This is the lowest link of a wooden toy's leg: it joins three moving links above and puts the toe on the table. We need 40,000 a year, and the same piece must serve left and right legs.

From the ankle pin as datum, with x towards the heel pin and y up, the heel pin is at (34.5, 0) and the toe's contact pad is centred at (34.5, -30). The pad is a rubber disc, 10 mm across, stuck on the outer face; its rim must touch the table before anything else does. Both pins have a 3 mm shank with a knurl 0.2 mm larger, 2.8 mm long, and must stay fast in your piece. The other links run 0.2 mm away on its outer side.

In walking, the toe carries at most the toy's whole weight, 1.5 N. A blocked leg can put 30 N on the heel pin.

Three points in one plane call for a flat plate, so it is laser-cut from 3 mm plywood, thick enough for the whole 2.8 mm knurl. The pin holes are 2.98 mm: the knurl bites into the wood and the pins don't turn.

Each hole sits in a round end of 7.5 mm, which leaves about 2.3 mm of wood around it. Below the line of the pins the plate narrows to the toe between two hollow edges, of 62 and 45 mm radius. The 1.5 N at the toe needs little wood there.

The toe's corners lie less than 5 mm from the pad's centre and are rounded to 1.8 mm. The rubber therefore stands proud all round the tip and meets the table first. Turned over, the same piece fits the other leg.

The part in FreeCAD (millimetres):

```python
"""Foot plate. Ankle pin at the origin, heel pin on +x, toe below."""

import math

import FreeCAD as App
import Part
from FreeCAD import Vector

PLY = 3  # basswood, sanded to 2.8 to 3.1
JOURNAL_D = 3  # the pins' shank, without the knurl
KNURL_HOLE = JOURNAL_D - 0.02  # in plywood, where the knurl does the holding
FOOT_SPAN = 34.5
BAR_W = 7.5
TOE_FRONT = (33, -34.5)
TOE_BACK = (38, -32.5)
TOE_R = 1.8
SHIN_R, CALF_R = 62, 45
FOOT_TOP, SHIN_START, CALF_START = 1.5, (0, -2.5), (FOOT_SPAN + 3, 0)


def point(xy):
    return Vector(xy[0], xy[1], -PLY / 2)


def hollow_arc(start, end, radius):
    """The short arc from start to end, bulging to the right of the way there."""
    a, b = point(start), point(end)
    chord = b - a
    sagitta = radius - math.sqrt(radius**2 - (chord.Length / 2) ** 2)
    right = Vector(chord.y, -chord.x, 0).normalize()
    return Part.Arc(a, (a + b) * 0.5 + right * sagitta, b).toShape()


top = Part.makePolygon(
    [point(p) for p in (SHIN_START, (0, FOOT_TOP), (FOOT_SPAN, FOOT_TOP), CALF_START)]
)
outline = Part.Wire(
    top.Edges
    + [
        hollow_arc(CALF_START, TOE_BACK, CALF_R),
        Part.makeLine(point(TOE_BACK), point(TOE_FRONT)),
        hollow_arc(TOE_FRONT, SHIN_START, SHIN_R),
    ]
)
plate = Part.Face(outline).extrude(Vector(0, 0, PLY))

# the two upright edges at the toe
toe_edges = [
    e
    for e in plate.Edges
    if abs(e.CenterOfMass.z) < 0.1 and e.CenterOfMass.y < TOE_BACK[1] + 0.1
]
plate = plate.makeFillet(TOE_R, toe_edges)

ankle = Part.makeCylinder(BAR_W / 2, PLY, point((0, 0)))
heel = Part.makeCylinder(BAR_W / 2, PLY, point((FOOT_SPAN, 0)))
# turned so that its seam falls inside the plate
heel.rotate(Vector(FOOT_SPAN, 0, 0), Vector(0, 0, 1), 180)
plate = plate.multiFuse([ankle, heel]).removeSplitter()

for x in (0, FOOT_SPAN):
    plate = plate.cut(Part.makeCylinder(KNURL_HOLE / 2, PLY + 2, Vector(x, 0, -PLY / 2 - 1)))

result = plate
Part.show(result)
```
